Design the housing that holds the pan bearings of a small camera head under its deck. A ribbon cable also coils round it, and it carries the fixed end stop.

Heights are from the deck's underside, up positive. The deck is 6 mm thick with a 35 mm bore, and a slot at the front, 23 mm wide and reaching 20.5 mm from the axis, lets the ribbon and its clamp through. Three M3 screws come down through the deck on a radius of 21.5 mm, one at the rear and the others 110° to either side of it. The bearings are flanged, 10 × 19 × 5 with flanges of 21 × 1, bonded in, with outer faces at +13 and −7. A belt pulls the spindle sideways with up to 30 N at −17.2.

The ribbon coil is centred at +10.3. Its inner end is held at the front by a 22 mm wide clamp that seats 13.5 mm from the axis, on two M2 screws 16 mm apart at −3. A loose stop ring with a 25.3 mm bore turns between +15 and +19.2, against a 2.5 mm dowel 15.2 mm from the axis, on the left as seen from the front. A carrier turns above it at +19.5. Build 20 a year.

Both bearing seats should come from one bore, because the belt loads the lower bearing with 30 × 27.7/15 = 55 N and any misalignment would add to that. The housing is therefore one turned piece of 6061, bored 19.02 mm right through the seats, with 0.02 mm for retaining compound. The lower bearing's flange stops on the housing's end face, the upper one's on a shoulder 18 mm above.

Outside it steps down with height. A 50 mm flange, 6 mm thick, bolts up under the deck. A 34.96 mm drum centres in the deck's bore and carries the coil. A 25 mm journal on top guides the stop ring.

One flat, milled 13.5 mm from the axis through flange and drum, seats the ribbon clamp. It meets the drum in a 5 mm radius, so the ribbon runs onto it without a sharp bend. The dowel hole is 2.48 mm for a press fit, 4 mm deep in the drum's top.

The part in build123d (millimetres):

```python
"""Bearing housing, with its front towards -Y.

The part's z = 0 is its lower end face, 6 mm below the deck's underside.
DECK_Z, PAN_BEARING_TOP, DRUM_TOP and the like count from the camera head's underside, 77 mm below the deck's.
"""

from math import cos, radians, sin
from build123d import *

PITCH = {1.6: 0.35, 2: 0.4, 2.5: 0.45, 3: 0.5}  # ISO 261 coarse
EDGE, LEAD_IN = 0.3, 0.5
SLIP = 0.04
BOND = 0.02
PRESS = 0.02
TUBE_H = 74
BOTTOM_T, DECK_RIM, SPIGOT_H = 5, 4, 2
TUBE_Z = BOTTOM_T
DECK_Z = TUBE_Z + TUBE_H - SPIGOT_H
DECK_T = DECK_RIM + SPIGOT_H
DECK_TOP = DECK_Z + DECK_T
CAP_GAP = 0.5
CAP_H = 17.5
CAP_ROOF = 3
CAP_Z = DECK_TOP + CAP_GAP
CAP_TOP = CAP_Z + CAP_H
CEILING = CAP_TOP - CAP_ROOF
CARRIER_T = 1.5
CARRIER_Z = CEILING - CARRIER_T
CLAMP_SCREW_X = 8
PAN_BEARING = (10, 19, 5, 21, 1)  # F6800ZZ: bore, outside, width, flange, flange width
PAN_BEARING_TOP, PAN_BEARING_BOTTOM = 90, 70
HOUSING_Z = PAN_BEARING_BOTTOM + PAN_BEARING[4]
HOUSING_FLANGE_D, DRUM_D, JOURNAL_D, HOUSING_MOUTH_D = 50, 35, 25, 21.5
DRUM_TOP, HOUSING_TOP = 92, CARRIER_Z - 0.5
HOUSING_SCREW_R, HOUSING_SCREW_A, HOUSING_FLAT, DRUM_CORNER_R = 21.5, (90, 200, 340), 13.5, 5
PIN_D = 2.5
FIXED_PIN_R = 15.2
DOWN = (Align.CENTER, Align.CENTER, Align.MAX)


def polar(radius, angle):
    return radius * cos(radians(angle)), radius * sin(radians(angle))


def broken(profile):
    """The (diameter, z) points of a turned outline; a third number is a 45 degree chamfer on that corner."""
    points = []
    for k, (d, z, *size) in enumerate(profile):
        if not size:
            points.append((d, z))
            continue
        for other in (profile[k - 1], profile[(k + 1) % len(profile)]):
            way = Vector((other[0] - d) / 2, other[1] - z).normalized() * size[0]
            points.append((d + 2 * way.X, z + way.Y))
    return points


def half_section(profile):
    with BuildSketch(Plane.XZ) as section:
        Polygon(*[(d / 2, z) for d, z in broken(profile)], align=None)
    return section.sketch


def blind_hole(d, depth):
    Cylinder(d / 2, depth, align=DOWN, mode=Mode.SUBTRACT)


def tap_drill_depth(d, thread):
    return thread + 3 * PITCH[d]


def tapped_hole(d, thread):
    blind_hole(d, thread)
    blind_hole(d - PITCH[d], tap_drill_depth(d, thread))


HOUSING_SCREWS = [polar(HOUSING_SCREW_R, a) for a in HOUSING_SCREW_A]
HOUSING_H, HOUSING_FLANGE_T, DRUM_H = HOUSING_TOP - HOUSING_Z, DECK_Z - HOUSING_Z, DRUM_TOP - HOUSING_Z
HOUSING_SEAT_H = PAN_BEARING_TOP - PAN_BEARING[4] - HOUSING_Z
PAN_SEAT_D = PAN_BEARING[1] + BOND
HOUSING_PROFILE = [(PAN_SEAT_D, 0, EDGE), (HOUSING_FLANGE_D, 0, EDGE), (HOUSING_FLANGE_D, HOUSING_FLANGE_T, EDGE), (DRUM_D - SLIP, HOUSING_FLANGE_T), (DRUM_D - SLIP, DRUM_H, LEAD_IN),
                   (JOURNAL_D, DRUM_H), (JOURNAL_D, HOUSING_H, LEAD_IN), (HOUSING_MOUTH_D, HOUSING_H, EDGE), (HOUSING_MOUTH_D, HOUSING_SEAT_H), (PAN_SEAT_D, HOUSING_SEAT_H, EDGE)]
CLAMP_SCREWS = [(side * CLAMP_SCREW_X, -HOUSING_FLAT, HOUSING_FLANGE_T / 2) for side in (-1, 1)]
PIN_SEAT, CLAMP_THREAD = 4, 4.2


def drum_outline():
    """The ribbon's coil winds on the drum, and runs round a soft corner onto the flat where it is clamped."""
    with BuildSketch() as outline:
        Circle((DRUM_D - SLIP) / 2)
        with Locations((0, -HOUSING_FLAT)):
            Rectangle(DRUM_D, DRUM_D, align=(Align.CENTER, Align.MAX), mode=Mode.SUBTRACT)
        fillet(outline.vertices().group_by(Axis.Y)[0], DRUM_CORNER_R)
    return outline.sketch


with BuildPart() as housing:
    revolve(half_section(HOUSING_PROFILE), Axis.Z)
    with Locations((0, -HOUSING_FLAT, 0)):
        Box(HOUSING_FLANGE_D, HOUSING_FLANGE_D, HOUSING_FLANGE_T, align=(Align.CENTER, Align.MAX, Align.MIN), mode=Mode.SUBTRACT)
    with BuildSketch(Plane.XY.offset(HOUSING_FLANGE_T)):
        Rectangle(HOUSING_FLANGE_D, HOUSING_FLANGE_D, align=(Align.CENTER, Align.MAX))
        add(drum_outline(), mode=Mode.SUBTRACT)
    extrude(amount=DRUM_H - HOUSING_FLANGE_T, mode=Mode.SUBTRACT)
    with Locations(*HOUSING_SCREWS):
        Hole(3 / 2)
    with Locations((-FIXED_PIN_R, 0, DRUM_H)):
        blind_hole(PIN_D - PRESS, PIN_SEAT)
    with Locations(*[Location(at, (90, 0, 0)) for at in CLAMP_SCREWS]):
        tapped_hole(2, CLAMP_THREAD)

result = housing.part
```
